Two service openings in the back of a robot's upper arm need one lid. Take the middle of the upper opening as datum. That opening is 84 mm wide and runs from −32.5 to +32.5 mm along the arm. The lower one is as wide and runs from −83.5 to −50.5. A motor mount's pocket reaches up to +50 and must be covered too.

The lid lies in a milled recess 90 mm wide and 140 long, centred at −18, with 7.5 mm corners. Its lower end has no wall: the arm is round there, and the floor runs out at −86.7 in the middle and about −84.6 near the corners. Four M3 threads stand at ±35 across and ±37.5 along. When the arm leans right back it passes close to the turret, so nothing, screw heads included, may stand more than 3 mm above the recess's floor. Fitters take it off to reach a belt and plugs. It carries no load but knocks and a damp cloth. Quantity: 1,200 a year.

Height decides this piece. An M3 button head is 1.65 mm high, so 1.2 mm sheet brings the total to 2.85 mm, inside the 3 mm allowed. A moulded lid with a 2 mm wall would reach 3.65 mm unless its screws were sunk.

It is a flat blank of DC01, laser-cut, deburred and painted, with no bend and no tool to pay for. At 89 × 139 mm it has 0.5 mm of play at the top and sides of the recess and covers both openings and the pocket. Its lower edge, at −87.5, overhangs the floor by about 1 mm in the middle and 3 mm near the corners. The holes are 3.4 mm.

All four screws stand round the upper opening, so the lower end reaches 50 mm past the last pair. That is acceptable for a lid without load, but it isn't a seal. The lower edge stands free and can catch a cloth; a pull of 10 N there lifts it by about 0.4 mm at most.

The part in CadQuery (millimetres):

```python
"""Back cover."""

import cadquery as cq

CLEAR = {2.5: 2.9, 3: 3.4, 4: 4.5, 5: 5.5, 6: 6.6, 8: 9}
BACK_COVER = (0, -18, 89, 139)
BACK_SHEET = 1.2


def corners(dx, dy):
    return [(i * dx / 2, j * dy / 2) for i in (-1, 1) for j in (-1, 1)]


BACK_SCREWS = corners(70, 75)


def window(u, v, width, height, depth, r=7):
    return (
        cq.Workplane("XY")
        .center(u, v)
        .rect(width, height)
        .extrude(depth)
        .edges("|Z")
        .fillet(r)
    )


cover = window(*BACK_COVER, BACK_SHEET)
screws = cq.Workplane("XY").pushPoints(BACK_SCREWS).circle(CLEAR[3] / 2).extrude(5)

result = cover.cut(screws)
```
